- Joins the turning gear of a warehouse robot to the tray above, through a hole in the robot's top deck.
- Datum: floor of the gear's recess, on the turning axis.
- Gear: recess 139 mm across and 2 deep; six countersunk M5 screws from below on a 128 circle.
- Gear-to-bearing screws: ten M5 cap screws on a 97 circle, fitted from above after the column is on.
- Tray plate: underside 177 above the datum; six countersunk M5 on 128, plus a 4.2 hole and a slot 4.3 wide opposite each other on that circle, each midway between two screws, which set its place and angle.
- Top deck: 146 mm hole, 27 above the datum with the tray up. The column turns endlessly and sinks 62 mm through it; fingers must be kept out throughout.
- Load: 30 kg up to 100 mm off centre; 60 N m of torque.
- 600 robots a year.

Fingers stay out only if the gap in the deck is narrow and never changes, so the column is a smooth cylinder over its whole travel. At 140 mm it leaves 3 mm all round in the 146 mm hole.

The bore has to let ten cap screws and a driver down to the gear. Their heads reach 105.5 mm across, and 116 clears them. That leaves a 12 mm wall, with the 128 screw circle in its middle and about 3 mm of metal or more on each side of an M5 thread. Strength is no issue: 29 N m of tipping is nothing for this section.

I use drawn 6061-T6 tube, faced to 177. The foot is turned to just under 139 over 4 mm, to centre in the gear. Both ends have six threads, 17 deep. Two 4 mm dowel holes in the top locate the tray plate. Black anodising gives a hard, clean surface where the column shows.

The part in CadQuery (millimetres):

```python
"""Column."""

import math
import cadquery as cq

LEAD_IN = 0.5


def polar(radius, degrees):
    return radius * math.cos(math.radians(degrees)), radius * math.sin(math.radians(degrees))


def circle(diameter, count, first=0):
    return [polar(diameter / 2, first + k * 360 / count) for k in range(count)]


TRAY_Z = 404
SKIRT_H = 71
TRAY_WALL = 4
TRAY_PLATE_T = 5
TRAY_PLATE_Z = TRAY_Z + SKIRT_H - TRAY_WALL - TRAY_PLATE_T
CARRIAGE_Z = 246
CARRIAGE_T = 12
CARRIAGE_TOP = CARRIAGE_Z + CARRIAGE_T
SLEW_H = 22
SLEW_SEAT = 2
SLEW_Z = CARRIAGE_TOP - SLEW_SEAT
GEAR_Z = SLEW_Z + SLEW_H + 1
GEAR_T = 12
GEAR_RECESS = 2
COLUMN_D, COLUMN_BORE, COLUMN_PILOT = 140, 116, 139
COLUMN_Z = GEAR_Z + GEAR_T - GEAR_RECESS
COLUMN_L = TRAY_PLATE_Z - COLUMN_Z
COLUMN_SCREWS, COLUMN_DOWELS = circle(128, 6, 30), circle(128, 2)


def drill(points, diameter, z, depth):
    """Holes to cut, depth deep below z."""
    return cq.Workplane("XY", origin=(0, 0, z)).pushPoints(points).circle(diameter / 2).extrude(-depth)


COLUMN = [(COLUMN_BORE / 2, 0), (COLUMN_PILOT / 2 - LEAD_IN, 0), (COLUMN_PILOT / 2 - 0.03, LEAD_IN), (COLUMN_PILOT / 2 - 0.03, 4), (COLUMN_D / 2, 5),
          (COLUMN_D / 2, COLUMN_L - LEAD_IN), (COLUMN_D / 2 - LEAD_IN, COLUMN_L), (COLUMN_BORE / 2, COLUMN_L)]
COLUMN_THREAD, COLUMN_DRILL, DOWEL_DEPTH, DOWEL_DRILL = 17, 20, 8, 3.8

column = cq.Workplane("XZ").polyline(COLUMN).close().revolve(360, (0, 0, 0), (0, 1, 0))
for z, way in ((COLUMN_L, 1), (0, -1)):
    column = column.cut(drill(COLUMN_SCREWS, 5, z, way * COLUMN_THREAD))
    column = column.cut(drill(COLUMN_SCREWS, 4.2, z, way * COLUMN_DRILL))
column = column.cut(drill(COLUMN_DOWELS, 4, COLUMN_L, DOWEL_DEPTH))
column = column.cut(drill(COLUMN_DOWELS, DOWEL_DRILL, COLUMN_L, DOWEL_DEPTH + 0.5))
for x, y in COLUMN_DOWELS:
    tip = cq.Solid.makeCone(DOWEL_DRILL / 2, 0, 0.3 * DOWEL_DRILL,
                            cq.Vector(x, y, COLUMN_L - DOWEL_DEPTH - 0.5), cq.Vector(0, 0, -1))
    column = column.cut(cq.Workplane(obj=tip))

result = column
```
